Inside a robot's wrist, the inner ring of a crossed roller bearing sits on a steel housing. This part pulls it tight from the hidden end. The datum is that end face of the bearing, positive toward the housing.

1. The bearing has an 80 mm bore and is 8 mm wide. Its inner ring may be touched only inside 84 mm diameter.
2. The housing's journal reaches back to 3 mm, and its shoulder stands at 8 mm. Eight M3 clearance holes run through it on a 75 mm circle. Screws can be reached only from the housing's side.
3. A gear cup, 63.5 mm across, turns inside.
4. The wrist body turns round it: its floor lies at −2.5 mm, its wall at 90 mm diameter.
5. The bearing passes on about 40 Nm of tilt and 350 N of thrust.
6. The space is greased. 500 a year.

The screws come from the housing's side, so the threads must be in this ring, and it has to fit into less than 6 mm of depth.

The section is an L. A flange 84 mm across and 2 mm thick bears on the inner ring's end and clears the turning floor by 0.5 mm. A 79.92 mm spigot enters the bearing's bore for 2.8 mm. It stops 0.2 mm short of the housing, so tightening squeezes the bearing and not the two steel parts. The bore is 67.2 mm, which leaves almost 2 mm round the cup.

Eight M3 threads run through the full 4.8 mm. Tilt loads the worst screw with 4 × 40 / (8 × 0.075) = 270 N, and thrust adds 44 N.

Threads this short want steel, so it is C45, turned from tube and then drilled and tapped in a jig.

CAD program (FreeCAD, mm):

```python
"""Clamp ring. The bearing's end face, from which the brief measures, lies at z = 32; +z points toward the housing."""

import math
import FreeCAD as App
import Part
from FreeCAD import Vector

Z = Vector(0, 0, 1)
NIP = 0.1  # this ring stands twice this far off the housing, so that it bears on the bearing's ring


def circle(pcd, count, start=0):
    angles = [math.radians(start + 360 * k / count) for k in range(count)]
    return [(pcd / 2 * math.cos(a), pcd / 2 * math.sin(a)) for a in angles]


CUP_25_PILOT = 67
PILOT_PLAY = 0.04  # comes off every spigot
A5_SHOULDER = 32
ROLLER_RING_BORE, ROLLER_RING_WIDTH = 80, 8
ROLLER_TOP = A5_SHOULDER + ROLLER_RING_WIDTH
ROLLER_SHOULDERS = (84, 92)

A5_JOURNAL = ROLLER_TOP - 5
A5_BORE = CUP_25_PILOT + 0.2
JOURNAL_R = ROLLER_RING_BORE / 2
CLAMP_RING_SCREWS, CLAMP_RING_LOW = circle(75, 8, 11.25), A5_SHOULDER - 2
CLAMP_RING_TOP = A5_JOURNAL - 2 * NIP
SCREW_D = 3
CHAMFER = 0.3

# Half section as (radius, height), with its chamfers
bore_r = A5_BORE / 2
shoulder_r = ROLLER_SHOULDERS[0] / 2
spigot_r = JOURNAL_R - PILOT_PLAY
CLAMP_RING_PROFILE = [
    (bore_r, CLAMP_RING_LOW + CHAMFER),
    (bore_r + CHAMFER, CLAMP_RING_LOW),
    (shoulder_r - CHAMFER, CLAMP_RING_LOW),
    (shoulder_r, CLAMP_RING_LOW + CHAMFER),
    (shoulder_r, A5_SHOULDER),
    (spigot_r, A5_SHOULDER),
    (spigot_r, CLAMP_RING_TOP - CHAMFER),
    (spigot_r - CHAMFER, CLAMP_RING_TOP),
    (bore_r, CLAMP_RING_TOP),
]
points = [Vector(r, 0, z) for r, z in CLAMP_RING_PROFILE]
section = Part.Face(Part.makePolygon(points + points[:1]))
ring = section.revolve(Vector(0, 0, 0), Z, 360)

# Tapped holes, right through
height = CLAMP_RING_TOP - CLAMP_RING_LOW
screws = [Part.makeCylinder(SCREW_D / 2, height + 2, Vector(x, y, CLAMP_RING_LOW - 1), Z) for x, y in CLAMP_RING_SCREWS]

result = ring.cut(screws)
Part.show(result)
```
